A plastic terminal box stands on a flat, machined iron face, and rain must not get in between. Coordinates are from the box's centre, x across and y along.

The underside is 44.6 × 74.1 mm with 3.5 mm corners. Each long side has two notches centred at y = ±20.25, 12.9 mm wide, which reach in to x = ±10.5 and have rounded inner corners. Feet 1 mm high set the gap: two of 10 mm diameter at (14, 5.5) and (-14, -5.5), where the screws pass, and four of 6 mm at (±9.5, ±31). A 9 mm hole for the earth post is at (0, 28.5).

Two M5 screws pull the box down, so the seal must be soft. The iron face may reach 60 °C or more and can be oily. Order quantity is 3,000 a year.

Only two screws press on a large area, so a solid rubber sheet would hold the box off its feet. Closed-cell nitrile sponge yields easily, doesn't soak up water and stands oil. It is cut from sheet with a steel-rule die.

At 1.5 mm thick it is squeezed by a third when the feet touch down on their 1 mm.

The outline follows the underside: 44.5 × 74 mm, with notches 13 mm wide. The sheet stays whole inside, so it seals round each opening separately. Holes of 10.2 and 6.2 mm clear the feet by 0.1 mm all round, and one of 9 mm lets the earth post through. The narrowest web, between that hole and the feet beside it, is 2.2 mm.

The part in build123d (millimetres):

```python
"""Box gasket."""

from build123d import *

BOX_W = 45.5
BOX_L = 75
BOX_R = 4
NOTCH_X = 11
NOTCH_Y = 20.25
NOTCH_W = 12
GASKET_T = 1.5
BOX_SCREWS = [(14, 5.5), (-14, -5.5)]
EARTH = (0, 28.5)
EARTH_HOLE = 9
END_FEET = [(i * 9.5, j * 31) for j in (-1, 1) for i in (-1, 1)]
BOX_FEET = [(place, 10) for place in BOX_SCREWS] + [(place, 6) for place in END_FEET]
CUT = Mode.SUBTRACT


def rounded(corners):
    with BuildSketch() as sketch:
        Polygon(*[(u, v) for u, v, _ in corners], align=None)
        for u, v, radius in corners:
            if radius:
                fillet(sketch.vertices().sort_by_distance((u, v, 0))[0], radius)
    return sketch.sketch


def four_quarters(quarter):
    half = quarter + [(-x, y, r) for x, y, r in reversed(quarter)]
    return rounded(half + [(-x, -y, r) for x, y, r in half])


def box_outline(inset):
    """Four notches leave the screws sunk in the iron face in reach."""
    x, waist, notch, r = BOX_W / 2 - inset, NOTCH_X - inset, NOTCH_W / 2 + inset, BOX_R - inset
    return four_quarters([(x, NOTCH_Y - notch, r), (waist, NOTCH_Y - notch, notch - 1), (waist, NOTCH_Y + notch, notch - 1),
                          (x, NOTCH_Y + notch, r), (x, BOX_L / 2 - inset, r)])


with BuildPart() as gasket:
    with BuildSketch():
        add(box_outline(0.5))
        for place, d in BOX_FEET:
            with Locations(place):
                Circle(d / 2 + 0.1, mode=CUT)
        with Locations(EARTH):
            Circle(EARTH_HOLE / 2, mode=CUT)
    extrude(amount=GASKET_T)

result = gasket.part
```
